Four of these move the legs of a dancing toy, one on each end of two steel shafts: 800,000 a year. The two on a shaft must stand exactly opposite, and the line has no time to set them.

Distances are outward from the gearbox's side, along the shaft. The shaft is 3 mm thick with a flat that leaves 2.5 mm, and its end should come to rest at 3.75. The gearbox offers a 6.2 mm bearing hole from −3 to 0. A wheel hub on one shaft end stops against the cam at −3.2. The ABS body has webs from 5.15 outward that keep everything on.

The leg is a 3.25 mm polycarbonate plate that rides on two cams, one from each shaft: one in a 13.3 mm hole, the other in a slot 13.3 mm wide and 14.1 mm long. It must travel in a circle of 3 mm radius, 90 times a minute. It carries up to 4 N, or 17 N when a child holds it. It must not slide off sideways.

One acetal moulding serves as bearing, crank and retainer, and runs greased in ABS and on polycarbonate. A 6 mm journal turns in the gearbox. Outside it, a 13 mm eccentric set 3 mm off the axis carries the leg, and a 16 mm flange overlaps the leg's round hole by 1.35 mm all round, and the ends of its slot by 0.95 mm. Between gearbox and flange the leg has 0.3 mm of play.

The bore is D-shaped with its flat parallel to the throw. Turned round for the other end of the shaft, the same piece can only point the opposite way, so one tool makes all four and nobody sets an angle.

The bore is blind: the shaft stops on a 1 mm floor, which fixes the depth. At 2.94 mm it grips the 3 mm shaft. A pocket from outside leaves a 1.4 mm wall behind most of the running face, which limits sink marks there. On the side nearest the shaft the acetal is solid from the bore to the running face, at least 2 mm thick, so a slight sink must be expected there. The tool parts under the flange, so no seam runs in the leg.

CAD program (CadQuery, mm):

```python
"""Cam. Z runs outward along the shaft, and the gearbox's side is at Z = 20. The shaft stops on the floor of the bore. The flat is parallel to the throw, so the two cams of a shaft can only stand opposite."""

import math
import cadquery as cq

RIB = 1.2
DRAFT = 1
LEAD_IN = 0.3
BOX_HALF = 20
CAMSHAFT_D, CAMSHAFT_FLAT, CAMSHAFT_GRIP = 3, 2.5, 0.06  # a D-shaft: cams and wheels go on one way only
THROW = 3
CAM_D = 13
CAM_JOURNAL_D = 6
CAM_FLANGE_D = 16
CAM_FLANGE = 1.2
LEG_SIDE_PLAY = 0.15
LEG_THICK = 3.25
LEG_IN = BOX_HALF + LEG_SIDE_PLAY
LEG_OUT = LEG_IN + LEG_THICK
CAM_START, CAM_END, CAM_FLOOR = BOX_HALF - 3.2, LEG_OUT + LEG_SIDE_PLAY + CAM_FLANGE, 1
CAM_SIDE_PLAY = 0.3  # between each eccentric and the gearbox; it takes up the scatter in the headed camshaft's length
CAM_IN = BOX_HALF + CAM_SIDE_PLAY


def d_bore(z0, z1):
    """A tight seat for the camshaft, its flat toward Y, with a lead-in at z0."""
    d, flat = CAMSHAFT_D - CAMSHAFT_GRIP, CAMSHAFT_FLAT - (CAMSHAFT_D + CAMSHAFT_GRIP) / 2
    x = math.sqrt((d / 2) ** 2 - flat**2)
    seat = (
        cq.Workplane("XY", origin=(0, 0, z0))
        .moveTo(-x, flat)
        .lineTo(x, flat)
        .threePointArc((0, -d / 2), (-x, flat))
        .close()
        .extrude(z1 - z0)
    )
    mouth = cq.Workplane("XY", origin=(0, 0, z0)).circle(d / 2 + LEAD_IN).extrude(LEAD_IN + 0.5, taper=45)
    return seat.union(mouth)


def cam_pocket():
    floor = CAM_IN + RIB
    length = CAM_END + 1 - floor
    journal = cq.Workplane("XY", origin=(0, 0, floor)).circle(CAM_JOURNAL_D / 2).extrude(length, taper=DRAFT)
    return (
        cq.Workplane("XY", origin=(THROW, 0, floor))
        .circle((CAM_D - 2.8) / 2)
        .extrude(length, taper=-DRAFT)
        .cut(journal)
    )


flange = CAM_END - CAM_FLANGE
journal = (
    cq.Workplane("XY", origin=(0, 0, CAM_START))
    .circle(CAM_JOURNAL_D / 2)
    .extrude(CAM_IN - CAM_START)
    .faces("<Z")
    .edges()
    .chamfer(LEAD_IN)
)
cam = (
    cq.Workplane("XY", origin=(THROW, 0, CAM_IN))
    .circle(CAM_D / 2)
    .extrude(flange - CAM_IN)
    .faces(">Z")
    .workplane(origin=(THROW, 0, flange))
    .circle(CAM_FLANGE_D / 2)
    .extrude(CAM_FLANGE)
    .union(journal)
    .cut(cam_pocket())
    .cut(d_bore(CAM_START, CAM_END - CAM_FLOOR))
)

result = cam
```
